- Couples a 12 mm shaft to a toothed belt that must move 75 mm a turn.
- Belt: HTD 3M, 15 mm wide. Its middle is the datum along the shaft.
- Shaft: 12.005 mm, with two flats 90° apart, 0.5 mm deep and 6 mm long, centred 12 mm from the datum.
- Bearings: inner rings of 12 x 14.9 mm rest against the pulley 15.5 mm each side of the datum; it must not touch their seals.
- Side flanges: two loose rings, bore 20, outside 27, thickness 1.2 mm, one against each end of the teeth.
- The set enters its housing through a 28 mm bore.
- Load: 1.6 N m, with 270 N of belt pull across the shaft.
- Dry, indoors; 1,600 a year.

Seventy-five millimetres a turn at 3 mm pitch means 25 teeth, 23.1 mm over the tips. I turn the blank from 6061 and hob the teeth on the finished bore, so they run true to the shaft. About half the teeth are in mesh, so 135 N of drive is some 11 N a tooth, and aluminium is enough.

The toothed face is 16.5 mm, giving the belt 0.75 mm each side. Each flange sits on a shoulder just under 20 mm, and a thin lip is staked over it into a 21 mm bead. That needs no screws and stays inside the 28 mm bore.

On one side a 19 mm hub runs out to 14.6 mm. It holds two M3 set screws over the flats, with 3.5 mm of thread each. Collars of 14.5 mm continue to 15.5 mm on both sides. They are smaller than the bearings' inner rings, so they locate those rings and clear the seals.

CAD program (CadQuery, mm):

```python
"""Pulley."""

import math
import cadquery as cq

LEAD = 0.3
BELT_PITCH = 3
BELT_LAND = 0.38
TEETH = 25
PITCH_R = TEETH * BELT_PITCH / math.tau
TIP_R = PITCH_R - BELT_LAND
GROOVE_DEEP, GROOVE_W, GROOVE_R, TOOTH_R = 1.28, 2, 0.88, 0.3  # HTD 3M groove: depth, mouth, and radii of bottom and tips
FACE_W, PULLEY_L, PULLEY_BORE = 16.5, 31, 12.02
FLANGE_T = 1.2
FLANGE_SEAT = 20
FLANGE_PLAY = 0.04
LIP_H, BEAD_D, BEAD_H = 0.75, 21, 0.3  # the lip that holds a flange, as turned and as staked
HUB_D, HUB_END, STEP_END, COLLAR_D, SET_Z = 19, 14.6, 11, 14.5, 12  # the collars are the shoulders of the inner rings
SET_WAYS = [(1, 0), (0, 1)]  # two set screws, each on a flat


def turned(outline):
    """A round piece from its half section (radius, z)."""
    return cq.Workplane("XZ").polyline(outline).close().revolve(360, (0, 0, 0), (0, 1, 0))


def pulley_outlines(staked):
    """The hub's side and the other one, each from its end up to the teeth. A lip beyond each flange is staked into a bead."""
    collar, hub, seat, face, end = COLLAR_D / 2, HUB_D / 2, (FLANGE_SEAT - FLANGE_PLAY) / 2, FACE_W / 2, PULLEY_L / 2
    out = face + FLANGE_T
    lip = [(hub, out + BEAD_H), (BEAD_D / 2, out + BEAD_H), (BEAD_D / 2, out), (seat, out)] if staked else [(hub, out + LIP_H), (seat, out + LIP_H - LEAD)]
    return [[(r, side * z) for r, z in [(collar, end), (collar, step), (hub - LEAD, step), (hub, step - LEAD), *lip, (seat, face), (TIP_R, face)]]
            for side, step in ((1, HUB_END), (-1, STEP_END))]


def pulley_grooves():
    root = TIP_R - GROOVE_DEEP
    groove = (
        cq.Workplane("XY")
        .workplane(offset=-FACE_W / 2)
        .polyline([(root, -GROOVE_R - 0.03), (TIP_R, -GROOVE_W / 2), (TIP_R, GROOVE_W / 2), (root, GROOVE_R + 0.03)])
        .close()
        .extrude(FACE_W)
        .edges("|Z and <X")
        .fillet(GROOVE_R)
        .val()
    )
    return cq.Workplane("XY").polarArray(0, 0, 360, TEETH).eachpoint(lambda loc: groove.moved(loc))


staked = True

(hub_side, collar_side), bore, end = pulley_outlines(staked), PULLEY_BORE / 2, PULLEY_L / 2
part = (
    turned([*hub_side, *collar_side[::-1], (bore + LEAD, -end), (bore, LEAD - end), (bore, end - LEAD), (bore + LEAD, end)])
    .cut(pulley_grooves())
    .edges("|Z")
    .filter(lambda e: math.hypot(e.Center().x, e.Center().y) > TIP_R - 0.01)
    .fillet(TOOTH_R)
)
for x, y in SET_WAYS:
    part = part.cut(cq.Workplane(cq.Plane(origin=(0, 0, SET_Z), normal=(x, y, 0))).circle(3 / 2).extrude(HUB_D))

result = part
```
